The user of a pointer instrument sets zero with a screwdriver from the front. This part turns in the case and swings a small lever behind it. Heights are from the shoulder in the case that the part rests on, outward positive.

- Recess 7 mm across, its rim at +1.4 mm; the part must not stand proud.
- O-ring, 3.5 × 1 mm, in a 5.2 mm counterbore from 0 to -1.35 mm; it supplies the drag.
- Bore 3.8 mm, ending at -4.7 mm with open space round it.
- Lever: 0.3 mm thick, between -6.7 and -7.0 mm, pivoted 5 mm from the part's axis, with a radial slot 1.1 mm wide and 4.7 mm long, centred on that axis. It must swing at least 12° each way.
- A fixed metal arm lies at -8.2 mm.
- Fitted from the front, last, without access behind.
- 20,000 a year.

Fitting from the front with no access behind calls for a snap fit, so I mould it in acetal, which is springy and slides well.

The head is 6.7 mm across with a 1 mm slot, its crown flush with the rim. A 3.7 mm journal runs in the bore. Its lower end is split 1.5 mm wide into two legs, each with a barb 4.45 mm across that catches 0.2 mm beyond the bore. The corners of the 1.8 mm wide barb touch the bore first, so each leg bends in 0.36 mm, 3.6 mm from the split's root. The leg is a round segment, its outer face 0.65 mm from the neutral axis: 3 × 0.65 × 0.36 / 3.6² = 5.4% strain, once, just under the 6% or so commonly allowed for acetal in a single fitting. The split stops at -1.3 mm, so the O-ring squeezes solid material.

The 1 mm pin sits 1.3 mm off centre and swings the lever asin(1.3 / 5) = 15°. It reaches only 1.8 mm from the axis, so it passes the bore. It ends at -7.8 mm, 0.4 mm short of the arm, and its chamfered point finds the slot.

The part in CadQuery (millimetres):

```python
"""Zero button. Here z = 0 lies 2.9 mm behind the shoulder that the head rests on; outward is positive."""

import math

import cadquery as cq

BEZEL_TOP = 4.3
BUTTON_D, BUTTON_RIM, SLOT_W, SLOT_FLOOR = 6.7, 3.8, 1, 3.6  # the head's crown lies flush with the bezel
BUTTON_SEAT = 2.9
JOURNAL_D = 3.7
BARB_D, BARB_Z, BARB_END, BARB_W, SPLIT_W, SPLIT_TOP = 4.45, -2, -3.2, 1.8, 1.5, 1.6
PIN_D, PIN_OFFSET, PIN_POINT, PIN_END = 1, 1.3, 0.35, -4.9
UP = (True, True, False)

r = JOURNAL_D / 2
barbs = (
    cq.Workplane("XZ")
    .polyline([(0, BARB_END), (r, BARB_END), (BARB_D / 2, BARB_Z - 0.3), (BARB_D / 2, BARB_Z), (0, BARB_Z)])
    .close()
    .revolve(360, (0, 0, 0), (0, 1, 0))
)

stem = cq.Workplane("XY", origin=(0, 0, BARB_END))
button = (
    barbs.intersect(stem.box(BARB_W, BUTTON_D, BUTTON_SEAT - BARB_END, centered=UP))
    .union(stem.circle(r).extrude(BUTTON_SEAT - BARB_END))
    .cut(stem.box(BUTTON_D, SPLIT_W, SPLIT_TOP - BARB_END, centered=UP))
)

# the crown is level at the axis and falls to the rim
crown_drop = BEZEL_TOP - BUTTON_RIM
crown_r = ((BUTTON_D / 2) ** 2 + crown_drop**2) / (2 * crown_drop)
crown_mid = (BUTTON_D / 4, BEZEL_TOP - crown_r + math.sqrt(crown_r**2 - (BUTTON_D / 4) ** 2))
head = (
    cq.Workplane("XZ")
    .moveTo(0, BUTTON_SEAT)
    .lineTo(BUTTON_D / 2, BUTTON_SEAT)
    .lineTo(BUTTON_D / 2, BUTTON_RIM)
    .threePointArc(crown_mid, (0, BEZEL_TOP))
    .close()
    .revolve(360, (0, 0, 0), (0, 1, 0))
)
slot = cq.Workplane("XY", origin=(0, 0, SLOT_FLOOR)).box(SLOT_W, 2 * BUTTON_D, BEZEL_TOP, centered=UP)

pin = (
    cq.Workplane("XY", origin=(0, -PIN_OFFSET, PIN_END))
    .circle(PIN_D / 2)
    .extrude(BARB_END - PIN_END)
    .faces("<Z")
    .edges()
    .chamfer(PIN_POINT)  # finds the lever's slot
)

result = button.union(head).cut(slot).union(pin)
```
